All power, signals and water enter a welding robot through one panel at the back of its base.

Datum: centre of the base's window, 280 wide by 102 high; x across, z up.
- Fixing: six M6 threads at x = −138, −1 and 136, z = −63 and 61.
- A separate hatch begins at x = 149.
- To be carried, all with their nuts inside the window:
  - two rectangular power sockets: 35 × 65 opening, four M4 screws at ±16 by ±41.5, 57 wide over their levers;
  - three round M23 sockets, 33 mm flange;
  - one M40 weld socket, 50 mm flange, 46 mm nut;
  - four M20 water unions, 30 mm flange.
- Every plug must go in and out by hand with its neighbours in place.
- Water must not drip onto electrical sockets.
- 400 a year.

Water decides the layout: the four unions stand in a row at the bottom, at z = −32, with the round electrical sockets above them, so a leaking hose drips away from the contacts. They are 36 mm apart, which leaves 6 mm between flanges.

The two rectangular sockets take the end next to the hatch, at x = 51 and 116. That is 65 mm apart, so their levers clear each other by 8 mm. The weld socket goes to the far end, and the three M23 sockets fill the space between in a shallow V, because in one row only about 2 mm would be left between flanges.

The plate is S235, 3 mm thick, 298 by 148 mm, laser-cut in one pass with all its openings, then painted. It stays flat: no bends and no threads, since every socket brings its own nuts. The round sockets' holes are 0.4 mm over size to allow for paint. The plate ends 1 mm short of the hatch.

The plate needs an earth lead: it carries sockets for up to 500 V, and paint parts it from the base, so its fixing screws alone would leave its earth to chance. For this it has one more hole, 6.6 mm wide, at x = −33, z = 40, in the mouth of the V, and a spot 16 mm across round it is kept free of paint on the outside. There an M6 screw with its own nut clamps the lug of a 16 mm² earth lead from the top of the base. A fixing screw will not do for this: the earth would come off with it, while the sockets may still be live.

Nor can the lead share the base's earth screw, which holds the cell's earth: a terminal may hold only one protective conductor. The base's designer is asked for a second M8 earth screw, 40 mm from the first toward the middle of the base, on a bare seat 28 mm across like the first one's.

The model, in OpenSCAD:

```openscad
// Rear plate. Here y is up and z points into the base; the centre of the base's window lies at x = -67, y = 79.

$fn = 96;

CLEAR_4 = 4.5;
CLEAR_6 = 6.6;

function grid(us, vs) = [for (u = us, v = vs) [u, v]];

thickness = 3;
margin = 12;
corner_radius = 4;

screw_us = [-205, -68, 69];
screw_vs = [16, 140];
REAR_PLATE_SCREWS = grid(screw_us, screw_vs);

// Place and size of each connector
PANEL = [
    [[-66, 109], 23],   // encoder
    [[-133, 109], 23],  // gun power
    [[-99, 86], 23],    // gun signals
    [[-178, 100], 40],  // weld
    // water unions: transformer feed, transformer return, tip feed, tip return
    for (k = [0:3]) [[-186 + 36 * k, 47], 20]
];
panel_play = 0.4;

// heavy-duty housings of size 10B, 57 wide over their levers
POWER_SOCKETS = [[49, 79], [-16, 79]];  // arm, wrist
POWER_SOCKET_SCREWS = grid([-16, 16], [-41.5, 41.5]);
socket_window = [35, 65];
socket_window_radius = 2;

PLATE_EARTH = [[-100, 119]];  // M6 screw for the earth lead; 16 mm round it stays free of paint on the outside, z = 0

module oblong(u0, u1, v0, v1, radius) {
    translate([u0 + radius, v0 + radius])
        offset(r = radius)
            square([u1 - u0 - 2 * radius, v1 - v0 - 2 * radius]);
}

module holes(d, at) {
    for (p = at)
        translate(p)
            circle(d = d);
}

module cover_plate() {
    oblong(min(screw_us) - margin, max(screw_us) + margin,
           min(screw_vs) - margin, max(screw_vs) + margin, corner_radius);
}

module power_socket() {
    x = socket_window[0] / 2;
    y = socket_window[1] / 2;
    oblong(-x, x, -y, y, socket_window_radius);
    holes(CLEAR_4, POWER_SOCKET_SCREWS);
}

linear_extrude(height = thickness)
    difference() {
        cover_plate();
        holes(CLEAR_6, REAR_PLATE_SCREWS);
        for (p = PANEL)
            holes(p[1] + panel_play, [p[0]]);
        for (at = POWER_SOCKETS)
            translate(at)
                power_socket();
        holes(CLEAR_6, PLATE_EARTH);
    }
```
